The lift motor of a robot sits on a 6 mm steel plate that slides back to tighten a belt, and this part takes the pull of the tensioning screw. From the plate's top face, the M8 screw lies 21 mm up, parallel to the slide, and comes through a wall 10 mm behind the part. The plate offers a slot of 16.2 x 10.2 mm, long side across the pull, and the 16 mm washers of its clamping screws are centred 32 mm to each side. The belt pulls forward with up to 0.8 kN; one per robot makes 300 a year.

The screw pulls above the plate, so the part is a short upright that works in bending. I cut it by laser from 10 mm S355, which welds well to the plate, and tap the M8 hole straight through it; ten millimetres give the thread a full diameter and a quarter.

It is 30 mm wide and 30 high. At its foot 800 N x 21 mm make 16.8 N m on a section of 30 x 10, which is 34 MPa. The width leaves 9 mm to each washer, for the weld.

A tab 16 wide and 5 deep drops into the slot. It sets the lug square to the screw for welding and stays just short of the plate's underside, which has to slide. The upper corners are rounded by 8, and lug and plate are zinc plated together.

The model, in CadQuery:

```python
"""Tension lug, drawn with y up: the plate's top face lies on y = 126, and the screw runs along z."""

import cadquery as cq

LUG_T = 10
TAB_H = 5
SHELF_TOP = 120
MOTOR_PLATE_T = 6
TENSION_Z = 147
TENSION_LUG_W = 30
TENSION_LUG_H = 30
TENSION_TAB = 16

sole = SHELF_TOP + MOTOR_PLATE_T

lug = (
    cq.Workplane("XY", origin=(0, sole, 0))
    .rect(TENSION_LUG_W, TENSION_LUG_H, centered=(True, False))
    .extrude(LUG_T)
    .edges("|Z and >Y")
    .fillet(8)
)
tab = (
    cq.Workplane("XY", origin=(0, sole - TAB_H, 0))
    .rect(TENSION_TAB, TAB_H, centered=(True, False))
    .extrude(LUG_T)
)
screw_hole = cq.Workplane("XY", origin=(0, TENSION_Z, 0)).circle(8 / 2).extrude(LUG_T)

result = lug.union(tab).cut(screw_hole)
```
